A belt-drive motor on a punch press hangs on a hinge between the two side walls of the frame. The hinge's pin is to be designed.

- Frame walls: outer faces 410 mm apart, the bosses inside 348 mm apart, both bored 20 mm in line
- Motor base: two knuckles, each 20 mm thick with a 20 mm bore, 342 mm over their outsides, centred between the bosses
- Heaviest load: 1.5 kN at the left knuckle, from belt pull and weight
- The hinge turns by 10.5° at most, and only when belts are fitted or tensioned
- On the left a guard plate stands 15 mm off the wall; the right side is open
- The pin goes in from the side with the motor already in place, and must not creep out under vibration
- 60 a year

This hinge moves only when the belts are set, so a plain steel pin in drilled holes is enough, without bushes. I take 20 mm bright bar in C45. Its drawn surface already fits the bores, so only the ends are machined. The body stays bare and is greased: a coat of paint 0.05 mm thick would add 0.1 mm to its diameter and jam it in the bores. The ends that show are painted with their nuts, once these are tight.

Both ends are turned down and threaded M16. The 20 mm body is 406 mm long and stops 2 mm inside each outer wall face. The washers therefore bear on the frame, and the nuts clamp the pin in place; a body longer than 410 mm would hold the washers off the walls and leave it free to slide.

On the left the thread stands out 14 mm, which takes a washer and a thin nut behind the guard, 15 mm away. On the right it stands out 58 mm and takes a full nut.

Each knuckle sits 3 mm from its boss, so the lever to the load is only 13 mm. Bending gives 1,500 N x 13 mm / 785 mm³ = 25 N/mm².

The model, in FreeCAD:

```python
"""Hinge shaft. Bright bar h9; z = 0 is the outside of the right wall."""

import FreeCAD as App
import Part
from FreeCAD import Vector

WALL_Y = 205
HINGE_D = 20
HINGE_ENDS = (58, 14)
HINGE_SHOULDERS = (2 - 2 * WALL_Y, -2)


def stud_end(m, pitch, length, shoulder=0, way=-1):
    """The half section of a threaded end with its relief; from the shoulder it points along way."""
    core = m / 2 - 0.75 * pitch
    corners = [(core, 0), (core, 2 * pitch), (m / 2, 2 * pitch), (m / 2, length - 0.75 * pitch), (core, length)]
    return [(r, shoulder + way * z) for r, z in corners[::way]]


HINGE_BODY = [
    (HINGE_D / 2 - 1, HINGE_SHOULDERS[0]),
    (HINGE_D / 2 - 0.03, HINGE_SHOULDERS[0] + 1),
    (HINGE_D / 2 - 0.03, HINGE_SHOULDERS[1] - 1),
    (HINGE_D / 2 - 1, HINGE_SHOULDERS[1]),
]

outside = [
    *stud_end(16, 2, HINGE_ENDS[1] + 2, HINGE_SHOULDERS[0], -1),
    *HINGE_BODY,
    *stud_end(16, 2, HINGE_ENDS[0] + 2, HINGE_SHOULDERS[1], 1),
]

# A half section (r, z), turned about z
corners = [(0, outside[0][1]), *outside, (0, outside[-1][1])]
points = [Vector(r, 0, z) for r, z in corners]
profile = Part.Face(Part.makePolygon(points + points[:1]))

result = profile.revolve(Vector(0, 0, 0), Vector(0, 0, 1), 360)
Part.show(result)
```
